The gripper of our sack robot has two swinging jaws hung below a flat deck. We need the plate that closes each end of the frame and carries one end of both jaw pivots.

Datum: the deck's underside, on the gripper's centre line. The deck is 260 wide. Four M8 screws come down through it at 35 and 105 either side, in a line 8 outside the plate's inner face. The pivots turn in 6004 bearings (20 × 42 × 12), 250 either side and 95 down, flush with that inner face.

Thin dust covers go on the outer face with M6 screws: one each side at 105, 60 down, and four each side at 140, 162, 184 and 206, 95 down.

One bearing may pull outward with 2.8 kN and down with 0.6 kN. Every kilogram comes off the payload. 600 a year.

Two pivots have to be parallel to the deck and a fixed distance apart, so their seats and the top edge should come from one set-up. I laser-cut the outline from 6061-T6 plate, then bore both seats and mill the edge together. The cut edge carries 1.5 of stock for that.

Thickness follows from the bearing: 12 for its width and a 4 lip behind it, 16 in all. That puts the M8 threads, 20 deep, in the middle of the edge.

From the deck the plate narrows into an arm on each side. Round each bearing at least 12.8 of metal remains. Midway along the arm it is about 90 deep, and tension and bending together come to about 6 MPa.

With so little stress, a window of 186 × 62 in the middle saves 0.5 kg per plate. A cover closes it. The cover screws have threads right through.

The part in build123d (millimetres):

```python
"""End plate. X runs across the gripper, Y up, and Z outward from the plate's inner face.
The underside of the deck, here called the table, is at Y = -145."""

import math
from typing import NamedTuple
from build123d import *

STOCK = 4
LEAD = 0.8
SNUG = 0.01
PITCH = {3: 0.5, 4: 0.7, 5: 0.8, 6: 1, 8: 1.25, 10: 1.5, 12: 1.75, 16: 2, 20: 2.5}
BEARINGS = {"6002": (15, 32, 9), "6004": (20, 42, 12), "6005": (25, 47, 12), "6006": (30, 55, 13), "6007": (35, 62, 14), "6008": (40, 68, 15), "6009": (45, 75, 16), "6206": (30, 62, 16),
            "6803": (17, 26, 5), "6806": (30, 42, 7), "6807": (35, 47, 7), "6911": (55, 80, 13), "BS2-2207": (35, 72, 28)}
GROOVE_W = 4
ADAPTER_H = 130
TABLE_W = 260
TABLE_T = 15
TABLE_Z = -ADAPTER_H - TABLE_T
END_X, END_T = 238, 16
EDGE_STOCK = 1.5  # left on a cut edge that a plate is screwed by, and milled off square
JAW_Y = 250
JAW_Z = -240


def polar(r, angle):
    return r * math.cos(math.radians(angle)), r * math.sin(math.radians(angle))


def quad(x, y):
    return [(x, y), (-x, y), (-x, -y), (x, -y)]


def up(z, x=0, y=0):
    return Plane((x, y, z), (1, 0, 0), (0, 0, 1))


def down(z, x=0, y=0):
    return Plane((x, y, z), (1, 0, 0), (0, 0, -1))


def far(y, x=0, z=0):
    return Plane((x, y, z), (1, 0, 0), (0, 1, 0))


def outline(corners):
    """A face through corners (x, y) or (x, y, radius)."""
    points, spans = [Vector(*c[:2]) for c in corners], []
    for k, (corner, p) in enumerate(zip(corners, points)):
        a, b = (points[k - 1] - p).normalized(), (points[(k + 1) % len(points)] - p).normalized()
        r, half = corner[2] if len(corner) > 2 else 0, math.radians(a.get_angle(b)) / 2
        spans.append((p + a * (r / math.tan(half)), p + (a + b).normalized() * (r / math.sin(half) - r), p + b * (r / math.tan(half))) if r else (p,))
    return closed(spans)


def belt(wheels):
    """The face inside a belt laid anticlockwise round wheels (x, y, radius); a negative radius presses it inward."""
    normals = []
    for (x0, y0, r0), (x1, y1, r1) in zip(wheels, (*wheels[1:], wheels[0])):
        normals.append(math.degrees(math.atan2(y1 - y0, x1 - x0) - math.acos((r0 - r1) / math.hypot(x1 - x0, y1 - y0))))
    spans = []
    for k, (x, y, r) in enumerate(wheels):
        sweep = (normals[k] - normals[k - 1]) % math.copysign(360, r)
        spans.append([Vector(x, y) + Vector(*polar(r, normals[k - 1] + sweep * f)) for f in (0, 0.5, 1)])
    return closed(spans)


def closed(spans):
    edges = []
    for span, following in zip(spans, (*spans[1:], spans[0])):
        if len(span) > 1:
            edges.append(Edge.make_three_point_arc(*span))
        if (following[0] - span[-1]).length > 1e-6:
            edges.append(Edge.make_line(span[-1], following[0]))
    face = Face(Wire(edges))
    return face if face.normal_at().Z > 0 else -face


def oblong(length, width, radius=0, x=0, y=0):
    return outline([(x + u, y + v, radius) for u, v in quad(length / 2, width / 2)])


def disc(d, x=0, y=0):
    return Face(Wire.make_circle(d / 2, up(0, x, y)))


def track(wheels, grow=0.0):
    """The face inside an O-ring's centre line, which runs round one wheel or several."""
    grown = [(x, y, r + grow) for x, y, r in wheels]
    return belt(grown) if len(grown) > 1 else disc(2 * grown[0][2], *grown[0][:2])


def pad(face, z0, z1, on=Plane.XY, mode=Mode.ADD, taper=0):
    """Extrudes a face from z0 to z1 above a plane."""
    return extrude(on.offset(z0) * face, amount=abs(z1 - z0), dir=on.z_dir * math.copysign(1, z1 - z0), taper=taper, mode=mode)


CENTRE = [(0, 0)]


class Cut(NamedTuple):
    """A machined feature: it goes depth into a face at each point, and clears what stands up to stock above that face."""
    name: str
    kind: str
    face: Plane
    size: object
    depth: float
    at: list = CENTRE
    stock: float = 0
    pitch: float = 0
    root: float = 0


def seat(name, face, d, depth, at=CENTRE):
    """A fitted bore with a flat floor and a lead-in."""
    return Cut(name, "seat", face, d, depth, at)


def bearing_seat(name, face, bearing, depth=0, at=CENTRE, fit=-SNUG):
    return seat(name, face, BEARINGS[bearing][1] + fit, depth or BEARINGS[bearing][2], at)


def land(name, face, length, width, radius, at=CENTRE, stock=3 * STOCK, depth=0, root=0):
    """An oblong flat; root is the radius between its floor and its walls."""
    return Cut(name, "land", face, (length, width, radius), depth, at, stock, root=root)


def tapped(name, face, m, depth, at=CENTRE, pitch=0):
    return Cut(name, "tap", face, m, depth, at, 0, pitch or PITCH[m])


def cutter(cut):
    """The room that one such feature leaves, below the XY plane."""
    top, z = cut.stock, -cut.depth
    if cut.kind in ("land", "flank"):  # an oblong: cut for its floor, or for its wall on +X
        room = Solid.extrude(Pos(0, 0, z) * oblong(*cut.size), (0, 0, top - z))
        return room.fillet(cut.root, room.edges().group_by(Axis.Z)[0]) if cut.root else room
    if cut.kind in ("boss", "back"):  # a ring: round a spigot, or behind a flange
        return Solid.extrude(Pos(0, 0, z) * (disc(cut.size[1]) - disc(cut.size[0])), (0, 0, top - z))
    if cut.kind == "groove":
        return Solid.extrude(track(cut.size, GROOVE_W / 2) - track(cut.size, -GROOVE_W / 2), (0, 0, z))
    r, point = cut.size / 2, math.tan(math.radians(20))
    if cut.kind == "tap":
        core, floor = r - cut.pitch / 2, z - 2 * cut.pitch
        wall = [(r, top), (r, z), (core, z), (core, floor), (0, floor - core * point)]
    elif cut.kind == "seat" and not top:
        wall = [(r + LEAD, top), (r, -LEAD), (r, z), (0, z)]
    else:
        wall = [(r, top), (r, z), (0, z - r * point * (cut.kind == "drill"))]
    return Solid.revolve(Plane.XZ * outline([(0, top), *wall]), 360, Axis.Z)


def places(face, at=CENTRE, lift=0):
    return [face.location * Pos(x, y, lift) for x, y in at]


def machine(cuts):
    """Faces and seats one by one, then the holes of each kind together."""
    kinds = ("sink", "drill", "tap", "ream")
    for batch in [[cut] for cut in cuts if cut.kind not in kinds] + [[cut for cut in cuts if cut.kind == kind] for kind in kinds]:
        if batch:
            add([place * room for cut, room in zip(batch, map(cutter, batch)) for place in places(cut.face, cut.at)], mode=Mode.SUBTRACT, clean=False)


END_SCREWS = [(END_X + END_T / 2, y) for y in (-105, -35, 35, 105)]


def table_edge(thickness):
    """The edge by which a plate hangs under the table, square to the plate's bores."""
    return land("table edge", down(0, y=TABLE_Z + 12), TABLE_W + 32, 24, 11, stock=0, depth=thickness + 0.5)


END_COVER_SCREWS = [(-105, -205), (105, -205)]
PIVOT_COVER_SCREWS = [(y, JAW_Z) for y in (140, 162, 184, 206)]
COVER_SCREWS = END_COVER_SCREWS + [(side * y, z) for side in (1, -1) for y, z in PIVOT_COVER_SCREWS]
END_PLATE_CUTS = [bearing_seat("pivot bearings", down(0), "6004", at=[(side * JAW_Y, -JAW_Z) for side in (1, -1)]), table_edge(END_T),
                  tapped("cover screws", up(END_T), 6, END_T + 3, COVER_SCREWS), tapped("table screws", far(TABLE_Z, z=END_T / 2), 8, 20, [(y, 0) for _, y in END_SCREWS])]


def end_plate_face():
    half = [(TABLE_W / 2, TABLE_Z + EDGE_STOCK, 8), (JAW_Y - 20, JAW_Z + 38, 60), (JAW_Y + 68, JAW_Z + 22, 12), (JAW_Y + 68, JAW_Z - 16, 12), (JAW_Y, JAW_Z - 38, 60), (TABLE_W / 2, JAW_Z - 20, 100)]
    return outline([*half, *((-y, z, r) for y, z, r in half[::-1])]) - [oblong(186, 62, 20, y=-206), *(disc(34, side * JAW_Y, JAW_Z) for side in (1, -1))]


face = end_plate_face()
thickness = END_T
cuts = END_PLATE_CUTS

with BuildPart() as piece:
    pad(face, 0, thickness)
    machine(cuts)

result = piece.part
```
